- Guides the plunger of a breaker's short-circuit solenoid and keeps it apart from the coil round it. 300,000 a year.
- Datum: the underside of the fixed core's flange; distances run along the axis from there.
- Core: pushed in at the open end for handling. It is 5.24 mm thick over the first 3 mm, then 5 mm down to 4.5 mm.
- Plunger: steel, 4.7 mm thick and 10 mm long. It must rest 3.5 mm from the core, pressed away from it by a 1.6 N spring, and slide freely.
- Coil: copper wire carrying 40 A, 7 mm inside.
- Yoke: two 1 mm steel legs with 6.9 mm holes; their outer faces are at 0 and 15.9 mm. The tube goes in through the far leg and must stop there.
- Housing: a rib at 19 mm backs the far end.

The plunger needs a smooth guide, a rest stop and a wall toward the coil, and one moulded cup gives all three. PA6 V0 slides dry on steel and resists burning beside the hot coil.

- **Closed end:** core 4.5, stroke 3.5 and plunger 10 mm put the inside of the floor at 18 mm. The floor is 1 mm thick and rests on the housing's rib.
- **Bore:** 5.2 mm and straight for the first 3 mm, where the core pushes in 0.04 mm tight. From there it narrows to 4.92 mm at the floor, about 0.5° a side for release, and still leaves the plunger 0.2 mm.
- **Outside:** 6.8 mm at the flange and 6.5 mm at the open end. It passes both holes and the coil, and the taper helps it in. The wall is 0.65 to 0.9 mm.
- **Flange:** 8.8 mm across and 1 mm thick, it stops on the yoke's far leg. The mould parts there.

The model, in CadQuery:

```python
"""Coil tube."""

import cadquery as cq

YOKE_H = (-16.4, -0.5)
TUBE_D = 6.8
TUBE_BORE = 5.2
TUBE_L = 19


def turned(section):
    return cq.Workplane("XZ").polyline(section).close().revolve(360, (0, 0, 0), (0, 1, 0))


r, bore, flange = TUBE_D / 2, TUBE_BORE / 2, YOKE_H[0] - YOKE_H[1]

result = turned([(0, -TUBE_L), (r, -TUBE_L), (r, flange - 1), (r + 1, flange - 1), (r + 1, flange), (r, flange), (r - 0.15, 0),
                 (bore, 0), (bore, -3), (bore - 0.14, 1 - TUBE_L), (0, 1 - TUBE_L)])
```
